The shaft of a servo motor carries everything that turns in it, up to 5,000 rpm, and drives a gearbox hub. Stations run rearward from the motor's mounting face.

| Neighbour | Bore | Stations |
|---|---|---|
| Gearbox hub, key 8 x 7 x 40, M8 centre thread | 24 | -50 to -3 |
| Seal sleeve, pressed | 25 | -3 to 5 |
| Front bearing, circlip ahead of it | 30 | 9 to 25 |
| Rotor packs between two shrunk-on end plates | 32 | 37 to 117 |
| Brake hub, key 8 x 7 x 20, circlip behind | 25 | 133 to 155 |
| Rear bearing, circlip behind | 20 | 187 to 201 |
| Resolver rotor, key 4 x 4 x 12, M4 end screw | 12.7 | 205 to 231 |

The packs' sheets have a key tab 5.9 wide, its tip 14.5 from the axis. Sleeve, front bearing and its circlip go on from the front, all else in the motor from the rear.

Peak loads: 1,840 N across the shaft at -41, 616 N rearward, 14 N m. 1,500 a year.

Pieces arrive from both ends, so the diameters fall both ways from one collar, 37 mm across, between front bearing and rotor. Both seat against it.

The highest bending stress behind the hub is at station 5, where the sleeve's seat meets the bearing's: 1,840 N x 46 mm on 25 mm gives 55 MPa. Quenched and tempered 42CrMo4 leaves a wide margin for the notch there. The shaft is turned from bar, its keyways are milled, and the seats are ground between centres.

The rotor's seat is 32.04 mm and the bearing seats are 0.01 mm over size, for their press fits. The brake hub's and resolver's seats are 0.04 mm under, so those slide on to their keys. The slot for the packs' tabs has its floor 14.3 mm from the axis and runs out into a 28 mm neck, so the tabs enter from the rear.

The shaft stops at 223.5, inside the resolver's rotor, which leaves the M4 screw room to pull the rotor tight.

CAD program (build123d, mm):

```python
"""Shaft."""

import math
from build123d import *

SHAFT_FROM, SLEEVE_AT = -50, -3
FRONT_BEARING_AT = 9
STACK_AT = 42
HUB_AT = 133
REAR_BEARING_AT, RESOLVER_AT, SHAFT_TO = 187, 205, 223.5
PITCH = {3: 0.5, 4: 0.7, 5: 0.8, 6: 1, 8: 1.25}
SLIP = 0.04
PRESS = 0.04
BEARING_GRIP = 0.01
LEAD_IN = 0.5
FRONT_BEARING = (30, 62, 16, 40)  # 6206: bore, outside, width, inner ring
REAR_BEARING = (20, 47, 14, 28.6)  # 6204
RETAINER_AT = FRONT_BEARING_AT + FRONT_BEARING[2]
STACK = 70
END_PLATE_T = 5
TAB_SLOT_W, TAB_SLOT_FLOOR = 6, 14.3
ROTOR_AT, ROTOR_TO = STACK_AT - END_PLATE_T, STACK_AT + STACK + END_PLATE_T
END_D, END_THREAD, END_DEPTH, END_SINK_D = 24, 8, 19, 10
KEY_W, KEY_H, KEY_L = 8, 7, 40
KEY_AT, KEYWAY_DEPTH = -26, 4
SLEEVE_BORE, SLEEVE_L = 25, 8
COLLAR_D, ROTOR_SEAT_D, NECK_D, HUB_BORE = 37, 32, 28, 25
NECK_AT = ROTOR_TO + 4
TAIL_D, TAIL_THREAD, TAIL_DEPTH, TAIL_SINK_D = 12.7, 4, 12, 6.5
TAIL_KEY_AT, TAIL_KEY_L, TAIL_KEY_W, TAIL_KEYWAY_DEPTH = 214, 12, 4, 2.5  # a square key clocks the resolver to the magnets
CIRCLIP = {30: (28.6, 1.5, 5, 3.5, 4.2), 25: (23.9, 1.2, 4.4, 3, 4.2),
           20: (19, 1.2, 4, 2.6, 3.6)}  # DIN 471: groove, thickness, lug, back, gap
CLIP_PLAY = 0.1
HUB_L = 22
HUB_KEY_L = 20
DOWN = (Align.CENTER, Align.CENTER, Align.MAX)


def outline(points, plane=Plane.XY):
    """A sketch through corners (x, y), (x, y, chamfer) or (x, y, 0, radius)."""
    with BuildSketch(plane) as sketch:
        with BuildLine():
            Polyline(*[p[:2] for p in points], close=True)
        make_face()
        for x, y, *edge in points:
            if any(edge):
                corner = sketch.vertices().sort_by_distance((x, y, 0))[0]
                chamfer(corner, edge[0]) if edge[0] else fillet(corner, edge[1])
    return sketch.sketch


def half_section(points):
    return outline(points, Plane.XZ)


def ring(bore, outside, z0, z1, edge=0):
    return half_section([(bore / 2, z0, edge), (outside / 2, z0, edge), (outside / 2, z1, edge), (bore / 2, z1, edge)])


def room(wall):
    """The half section inside a wall that runs along the axis."""
    return half_section([(0, wall[0][1]), *wall, (0, wall[-1][1])])


def on_face(z, spots, way=1):
    """Places on a face that looks along +z, or along -z."""
    return Locations(*[Location((x, y, z), (0 if way > 0 else 180, 0, 0)) for x, y in spots])


def drilled(d, depth):
    Cylinder(d / 2, depth, align=DOWN, mode=Mode.SUBTRACT)


def tapped(size, depth):
    drilled(size, depth)
    drilled(size - PITCH[size], depth + 3 * PITCH[size])


SHAFT_STEPS = [(END_D, SHAFT_FROM, SLEEVE_AT), (SLEEVE_BORE + PRESS, SLEEVE_AT, SLEEVE_AT + SLEEVE_L),
               (FRONT_BEARING[0] + BEARING_GRIP, SLEEVE_AT + SLEEVE_L, RETAINER_AT),
               (COLLAR_D, RETAINER_AT, ROTOR_AT), (ROTOR_SEAT_D + PRESS, ROTOR_AT, NECK_AT),
               (NECK_D, NECK_AT, HUB_AT), (HUB_BORE - SLIP, HUB_AT, REAR_BEARING_AT),
               (REAR_BEARING[0] + BEARING_GRIP, REAR_BEARING_AT, RESOLVER_AT), (TAIL_D - SLIP, RESOLVER_AT, SHAFT_TO)]  # diameter, from, to
CLIP_AT = {30: FRONT_BEARING_AT - CIRCLIP[30][1], 25: HUB_AT + HUB_L, 20: REAR_BEARING_AT + REAR_BEARING[2]}
SHAFT_GROOVES = [(CLIP_AT[d] - CLIP_PLAY * (d == 30), CLIP_AT[d] + CIRCLIP[d][1] + CLIP_PLAY * (d != 30), CIRCLIP[d][0])
                 for d in CIRCLIP]
KEYWAYS = [(KEY_AT, KEY_L, KEY_W, END_D / 2 - KEYWAY_DEPTH), (HUB_AT + HUB_L / 2, HUB_KEY_L, KEY_W, HUB_BORE / 2 - KEYWAY_DEPTH),
           ((STACK_AT - 1 + NECK_AT) / 2, NECK_AT - STACK_AT + 1 + TAB_SLOT_W, TAB_SLOT_W, TAB_SLOT_FLOOR),
           (TAIL_KEY_AT, TAIL_KEY_L, TAIL_KEY_W, TAIL_D / 2 - TAIL_KEYWAY_DEPTH)]  # middle, length, width, floor


def shaft_corners():
    """The shaft's outline from its front end. Each step has a lead-in on the side from which its piece comes."""
    corners = []
    for d, start, end in SHAFT_STEPS:
        edge = {END_D: 1, SLEEVE_BORE + PRESS: 0, ROTOR_SEAT_D + PRESS: 1}.get(d, LEAD_IN)
        ramp = 2 * LEAD_IN * (start == SLEEVE_AT)
        corners += [(d / 2, start + ramp, edge * (start <= RETAINER_AT)), (d / 2, end, edge * (end >= ROTOR_AT))]
    return corners


with BuildPart() as shaft:
    revolve(room(shaft_corners()), Axis.Z)
    for start, end, d in SHAFT_GROOVES:
        revolve(ring(d, COLLAR_D, start, end), Axis.Z, mode=Mode.SUBTRACT)
    for middle, length, width, floor in KEYWAYS:
        with BuildSketch(Plane((0, floor, middle), x_dir=(0, 0, 1), z_dir=(0, 1, 0))):
            SlotOverall(length, width)
        extrude(amount=KEY_H, mode=Mode.SUBTRACT)
    with on_face(SHAFT_FROM, [(0, 0)], -1):
        tapped(END_THREAD, END_DEPTH)
        Cone(0, END_SINK_D / 2, END_SINK_D / 2 * math.sqrt(3), align=DOWN, mode=Mode.SUBTRACT)
    with on_face(SHAFT_TO, [(0, 0)]):
        tapped(TAIL_THREAD, TAIL_DEPTH)
        Cone(0, TAIL_SINK_D / 2, TAIL_SINK_D / 2 * math.sqrt(3), align=DOWN, mode=Mode.SUBTRACT)

result = shaft.part
```
